A 1.5 mm aluminium sheet, 668 mm high and about 120 mm wide, is held along both long edges inside a satellite and would drum during launch, when about 35 N of inertia is spread over it. Design the member that stiffens it lengthwise, held by six 3 mm rivets in a straight line at ±48, ±144 and ±240 mm from the sheet's mid-height. From that line there are 20 mm free on one side before a balance weight and 21 mm on the other before a bend; 25 mm stand free above the sheet, whose corners are cut away beyond ±304 mm. Four are needed a year.

What the sheet lacks is depth. A 120 mm strip of it has a second moment of only 120 x 1.5³ / 12 = 34 mm⁴. A 15 x 15 x 1.5 mm angle has about 900 mm⁴, so lengthwise one light section makes the sheet over 25 times as stiff.

Across the 120 mm between the held edges the angle does next to nothing, and there the sheet can still drum. With those edges taken as hinged, 35 N spread over the sheet gives 35 x 120 / 8 = 525 N mm on a section of 668 x 1.5² / 6 = 250 mm³, or 2 MPa. If resonance magnifies that twenty times it is some 40 MPa, which aluminium sheet bears for the length of a launch.

If the angle alone carried all 35 N as a beam of its own length, the moment would be 35 x 520 / 8 = 2,300 N mm, or about 30 MPa at the free edge, even at a rivet hole. It would then bow by 5 x 35 x 520³ / (384 x 70,000 x 900) = 1.0 mm. Resonance can't magnify that twenty times, since the angle is riveted to the sheet and moves no further than the sheet does. The sheet's middle gives 5 x 35 x 120³ / (384 x 70,000 x 188) = 0.06 mm, or 1.2 mm in resonance. Bowed as far, the angle bears some 35 MPa, which is little for 6061-T6.

It is 520 mm long, which puts 20 mm beyond the last rivets and keeps it away from the cut corners. The rivets sit 9 mm from the heel, so the standing leg leaves room for the rivet's head. Sawn from 6061 angle, it needs just six 3.1 mm holes in one leg.

The part in CadQuery (millimetres):

```python
"""Web stiffener. Its length, upright in the satellite, lies along Y with the sheet's mid-height at y = 0; the sheet lies under z = 0."""

import cadquery as cq


def both(*values):
    return [s * v for v in values for s in (-1, 1)]


WEB_T = 1.5
STIFFENER = 15
STIFFENER_L = 520
STIFFENER_RIVETS = both(48, 144, 240)
STIFFENER_HOLES = [(STIFFENER * 0.6, y) for y in STIFFENER_RIVETS]
RIVET_D = 3.1

w = STIFFENER
h = STIFFENER
wall = WEB_T
length = STIFFENER_L

result = (
    cq.Workplane("ZX")
    .polyline([(0, 0), (w, 0), (w, wall), (wall, wall), (wall, h), (0, h)])
    .close()
    .extrude(length / 2, both=True)
    .copyWorkplane(cq.Workplane("XY"))
    .pushPoints(STIFFENER_HOLES)
    .circle(RIVET_D / 2)
    .cutBlind(wall)
)
```
